- Closes the front of a sheet-metal junction box on a moving gantry carriage. IP54, dusty hall.
- Box outline, x right and y up, in mm: (-40, -113), (53, -113), (75, -30), (207, -30), then a half circle of 53 radius about (207, 23), (207, 76), (88, 76), (88, 123), (-40, 123).
- A foam gasket 10 mm wide and 3 mm thick sits between lid and walls. The walls squeeze it to 2 mm.
- Posts with M5 threads end level with the lid's inner face at (-23, -96), (30, -96), (-23, 106), (95, 62) and (238, 23).
- An earth lead ends on an M5 press-in stud at (60, 80), which needs a 5 mm hole.
- Foam sticks after a few months; a fitter must still get the lid off by hand.
- 24 per year.

Flat sheet is enough, because the posts carry the screws and set the gasket's squeeze. I take 1.9 mm DC01, laser-cut, with no bends.

The outline follows the box 3 mm outside its walls. The gasket can then lie flush with the lid's edge and still cover the wall all round. Outer corners have 8 mm radii, so they don't catch sleeves.

Five 5.5 mm holes meet the posts, one of them out in the rounded end, where the lid would otherwise lift off the foam. The 5 mm hole takes the earth stud; the powder is kept off there, so the stud makes contact.

For the stuck gasket, the upper left corner grows into a tab 44 mm high that stands 41 mm past the edge, rounded at 14 mm. Two fingers behind it peel the lid off without a screwdriver, which would cut the foam.

The model, in CadQuery:

```python
"""Carriage box lid."""

import cadquery as cq

CLEAR = {3: 3.4, 4: 4.5, 5: 5.5, 6: 6.6, 8: 9, 10: 11, 12: 13.5, 16: 17.5, 20: 22, 24: 26}

T2 = 1.9
LID_LIP = 3
BOX_LEFT, BOX_BOTTOM, BOX_TOP, BOX_STEP, BOX_SLANT = -40, -113, 123, 88, (53, 75)
TONGUE, TONGUE_R, LID_TAB = (207, 23), 53, (44, 44)  # the middle of its round end; the tab that the lid is lifted by
POSTS = [(-23, -96), (30, -96), (-23, 106), (95, 62), (238, 23)]
EARTH = (60, 80)


def stepped_outline(grow, corner, root):
    """The carriage box's outline, grown all round; root is the radius of the two hollow corners at the tongue."""
    plate = (
        cq.Workplane("XY")
        .workplane(offset=-T2 / 2)
        .moveTo(BOX_LEFT, BOX_BOTTOM)
        .lineTo(BOX_SLANT[0], BOX_BOTTOM)
        .lineTo(BOX_SLANT[1], TONGUE[1] - TONGUE_R)
        .lineTo(TONGUE[0], TONGUE[1] - TONGUE_R)
        .threePointArc((TONGUE[0] + TONGUE_R, TONGUE[1]), (TONGUE[0], TONGUE[1] + TONGUE_R))
        .lineTo(BOX_STEP, TONGUE[1] + TONGUE_R)
        .lineTo(BOX_STEP, BOX_TOP)
        .lineTo(BOX_LEFT, BOX_TOP)
        .close()
        .offset2D(grow, "intersection")
        .extrude(T2)
    )

    def is_sharp(e):
        return e.Center().x < TONGUE[0] - 1

    def is_root(e):
        return abs(abs(e.Center().y - TONGUE[1]) - TONGUE_R - grow) < 0.01

    plate = plate.edges("|Z").filter(lambda e: is_sharp(e) and not is_root(e)).fillet(corner)
    return plate.edges("|Z").filter(lambda e: is_sharp(e) and is_root(e)).fillet(root)


top = BOX_TOP + LID_LIP
tab = (
    cq.Workplane("XY")
    .box(LID_TAB[0] + 30, LID_TAB[1], T2)
    .edges("|Z")
    .fillet(14)
    .translate((BOX_LEFT + (30 - LID_TAB[0]) / 2, top - LID_TAB[1] / 2, 0))
)

lid = (
    stepped_outline(LID_LIP, 8, 2)
    .union(tab)
    .faces(">Z")
    .workplane(origin=(0, 0, 0))
    .pushPoints(POSTS)
    .hole(CLEAR[5])
    .faces(">Z")
    .workplane(origin=(0, 0, 0))
    .pushPoints([EARTH])
    .hole(5)
)

result = lid
```
